Design the hub on which the inner jaw of a tree grapple swings. The jaw is two 15 mm plates with their inner faces 53 mm either side of the middle, each with an 84.4 mm hole; the hub joins them.

A fixed 60 mm pin runs through it. Two bronze bushes carry the jaw on the pin. They are 38 mm long, go into 70 mm seats from the two ends, and have flanges 84 mm across and 3.5 mm thick. The outer jaw's hubs begin 72 mm from the middle, and 0.5 mm should stay free between them and the flanges.

The jaw presses on the pin with up to 120 kN, swings slowly through 57 degrees, and works in rain and grit. Grease comes from an M8 × 1 nipple with a 9 mm hexagon. The plates will be welded before the bushes go in. We make 40 a year.

The hub is a turned S355 tube, 136 mm long, so its ends lie flush with the outsides of the jaw plates. With the 3.5 mm flanges that makes 71.5 mm from the middle and leaves the 0.5 mm asked for.

Between the plates it is 90 mm across. At each end an 84 mm spigot fills the plate's hole, and the shoulder sets the plates 106 mm apart without a jig. The welds run at the shoulders, on the inner side, away from the bush flanges.

The 70 mm bore goes straight through and is finished after welding, so both bushes line up. Each bush then carries 60 kN, or 26 MPa over 60 × 38 mm. Between them 60 mm of the bore stays free as a grease chamber. One nipple at mid-length feeds it, on a 12 mm spot face, and the grease works outward past both bushes and keeps grit out.

CAD program (build123d, mm):

```python
"""Inner hub."""

from build123d import *

PLATE = 15  # thickness of the jaw plates
FORK_Y = 53  # from the middle to the jaw plates' inner faces, and so to the shoulders
HUB_D = 90
HUB_SPIGOT = 84
HUB_BORE = 70
NIPPLE_D, NIPPLE_SEAT, NIPPLE_SINK = 8, 12, 1  # M8 x 1, on a spot face
BOTTOM = (Align.CENTER, Align.CENTER, Align.MIN)


def place(origin, z, x=None):
    return Location(Plane(origin=origin, z_dir=z, x_dir=x))


def rounded(corners, plane=Plane.XY):
    """A polygon through (x, y) or (x, y, corner radius)."""
    with BuildSketch(plane) as sketch:
        Polygon(*[c[:2] for c in corners], align=None)
        for x, y, r in [c for c in corners if len(c) == 3]:
            fillet(sketch.vertices().sort_by_distance((x, y, 0))[0], r)
    return sketch.sketch


def section(profile):
    """Half the section of a round piece, through (radius, z)."""
    return rounded(profile, Plane.XZ)


def inner_hub_profile():
    r, end = HUB_BORE / 2, FORK_Y + PLATE
    half = [(HUB_D / 2, FORK_Y), (HUB_SPIGOT / 2, FORK_Y), (HUB_SPIGOT / 2, end - 1), (HUB_SPIGOT / 2 - 1, end), (r + 1, end), (r, end - 1)]
    return [*half, *[(x, -z) for x, z in reversed(half)]]


profile = inner_hub_profile()
z = 0

with BuildPart() as hub:
    revolve(section(profile), Axis.Z)
    with Locations(place((HUB_D / 2 - NIPPLE_SINK, 0, z), (1, 0, 0))):
        Cylinder(NIPPLE_SEAT / 2, 5, align=BOTTOM, mode=Mode.SUBTRACT)
        Hole(NIPPLE_D / 2, 12)

result = hub.part
```
